- Purpose: carries push and pull from a piston to a rod end, sliding out of an actuator's barrel.
- Datum: the piston's shoulder. The end plug's shoulder lies 182 mm ahead of it.
- Piston and plug each have an M22 × 1 stub: thread to 24 mm from the shoulder, then a plain end to 27.5 mm.
- Inside: a 16 mm screw with a 17.7 mm guide bush on its tip. The bush slides from one stub's bore to the other's, both 18 mm.
- Outside: a bronze bush with a 25 mm bore, and a polyurethane wiper for a 25 mm rod.
- Load: 1,800 N, reversing; 2,830 N on a jam.
- Surroundings: paper dust, with no cover over the rod.
- 600 a year.

The screw has to fit inside and the bush sets the outside, so the rod is a tube: 24.92 mm outside, 18 mm inside and 182 mm long. It is turned from C45, ground, and hard-chromed, because dust and a wiper work on its bare surface all day.

Both ends are alike, so it can't be fitted the wrong way round. Each has an M22 × 1 thread 26 mm deep and a 21 mm bore to 28 mm. The stub's plain end then stops 0.5 mm short of the 18 mm bore, and the guide bush slides across that narrow gap.

The wall is thinnest over the threads, 1.46 mm. Its area is π/4 × (24.92² − 22²) = 108 mm², so a jam gives 2,830 / 108 = 26 MPa. The fine thread is what leaves this much wall. The outer edges have only a 0.3 mm chamfer, to keep the width of the shoulders.

The part in CadQuery (millimetres):

```python
"""Rod."""

import cadquery as cq

RUN = 0.08
OVERTRAVEL = 3
HOUSING_L = 72
SPIGOT_H, BUFFER, BUFFER_SUNK = 2, (36, 46, 2), 1
NUT_FLANGE_T = 10
NUT_AT = HOUSING_L + SPIGOT_H - BUFFER_SUNK + BUFFER[2] + OVERTRAVEL
PISTON_AT = NUT_AT + NUT_FLANGE_T
NOSE_TO = 39
ROD_D, ROD_END_AT, ROD_EDGE = 25, 315, 0.3
ROD_BORE, ROD_THREAD, ROD_TAP, ROD_CORE_L = 18, (22, 1), 26, 28  # both ends alike
PLUG_HEAD = 6
ROD_AT = PISTON_AT + NOSE_TO
ROD_L = ROD_END_AT - PLUG_HEAD - ROD_AT

rod = (
    cq.Workplane("XY")
    .circle((ROD_D - RUN) / 2)
    .extrude(ROD_L)
    .faces("<Z or >Z")
    .edges()
    .chamfer(ROD_EDGE)
    .faces(">Z")
    .workplane()
    .hole(ROD_BORE)
)

for end in ("<Z", ">Z"):
    rod = rod.faces(end).workplane().hole(ROD_THREAD[0] - ROD_THREAD[1], ROD_CORE_L)
    rod = rod.faces(end).workplane().hole(ROD_THREAD[0], ROD_TAP)

result = rod
```
